- Gives a driven rear wheel of a robotic mower its grip on wet grass and slopes.
- Sits on a PP-GF30 rim 42 wide, 178 across at the outer edge and 177.1 at the inner edge.
- The rim has five notches at its inner edge, each 10.6 wide and 6 deep along the axle, through its thickness of about 2.2.
- The axle stands 102.5 above the ground, which fixes the rolling radius.
- The wheel arch leaves room to a radius of 107.
- Drive torque: 3.2 N m steady, 8 N m at stall. Wheel load: about 30 N, or 113 N over a bump.
- Must shed clippings and never creep round the rim.
- Sun, water, grit.
- 40,000 a year, at low cost.

Grip at only 30 N has to come from biting into the turf, not from a broad soft tread. The tyre has two rows of 24 spikes, staggered by half a pitch so that one row bites while the other changes over. Each spike stands 9.5 above the tread and narrows to 2.8 at its tip, so it enters the turf easily and sheds grass. A rib at radius 98 runs between the rows.

TPE is moulded straight over the rim as a second shot, which saves both an assembly step and glue. The base is 4 thick.

The bond isn't trusted alone. The material fills the rim's five notches as keys. At stall, 8,000 / 89 = 90 N acts at the rim, so 18 N per key, or about 1.4 MPa on a side of 2.2 × 6.

CAD program (CadQuery, mm):

```python
"""Tyre."""

from math import radians, tan
import cadquery as cq

WHEEL_R = 102.5
WHEEL_WIDTH = 42
RIM_R, TYRE_R, TYRE_RIB_R, SPIKES, SPOKES, SPOKE_ANGLE = 89, 93, 98, 24, 5, -4.5
WEB_BOTTOM = -9


def inset(points, by):
    """The corners (x, y) of a counterclockwise outline, moved inward."""
    moved = []
    for a, b, c in zip([points[-1], *points], points, [*points[1:], points[0]]):
        u, v = (cq.Vector(q[0] - p[0], q[1] - p[1]).normalized() for p, q in ((a, b), (b, c)))
        shift = cq.Vector(-u.y - v.y, u.x + v.x) * (by / (1 + u.dot(v)))
        moved.append((b[0] + shift.x, b[1] + shift.y))
    return moved


def box(x0, x1, y0, y1):
    return [(x0, y0), (x1, y0), (x1, y1), (x0, y1)]


def prism(corners, z0, z1, draft=1.0):
    """The outline at z0, drawn to z1 and narrowing by the draft on the way."""
    return (
        cq.Workplane("XY", origin=(0, 0, z0))
        .polyline(corners).close()
        .workplane(offset=z1 - z0)
        .polyline(inset(corners, abs(z1 - z0) * tan(radians(draft)))).close()
        .loft(ruled=True)
    )


def turned(profile):
    """A profile of (radius, z), revolved about z."""
    return (
        cq.Workplane("XZ")
        .polyline(profile).close()
        .revolve(360, (0, 0, 0), (0, 1, 0))
        .rotate((0, 0, 0), (0, 0, 1), 53)
    )


def spun(body, count, start=0):
    shape = body.val()
    return cq.Workplane("XY").newObject(
        [shape.rotate(cq.Vector(0, 0, 0), cq.Vector(0, 0, 1), start + 360 * k / count) for k in range(count)]
    )


def tyre_key():
    """Notch in the rim, which the tyre fills when it is moulded on."""
    return prism(box(RIM_R - 4, RIM_R + 2, -5.3, 5.3), -WHEEL_WIDTH, 6 - WHEEL_WIDTH, 2)


middle, inner = -WHEEL_WIDTH / 2, -WHEEL_WIDTH
spike = [(TYRE_R - 2, -3.5), (WHEEL_R, -1.4), (WHEEL_R, 1.4), (TYRE_R - 2, 3.5)]
key = tyre_key().intersect(
    turned([(RIM_R - 2.6, inner), (RIM_R + 1, inner), (RIM_R + 1, WEB_BOTTOM), (RIM_R - 3.1, WEB_BOTTOM)])
)
tyre = (
    turned([
        (RIM_R, 0),
        (TYRE_R - 0.5, 0),
        (TYRE_R, middle + 1.5),
        (TYRE_RIB_R - 0.1, middle + 1.2),
        (TYRE_RIB_R, middle),
        (TYRE_RIB_R - 0.1, middle - 1.2),
        (TYRE_R, middle - 1.5),
        (TYRE_R - 0.5, inner),
        (RIM_R - 0.45, inner),
    ])
    .union(spun(prism(spike, middle, -0.3), SPIKES, 180 / SPIKES - SPOKE_ANGLE))
    .union(spun(prism(spike, middle, inner + 0.3), SPIKES, -SPOKE_ANGLE))
    .union(spun(key, SPOKES))
)

result = tyre
```
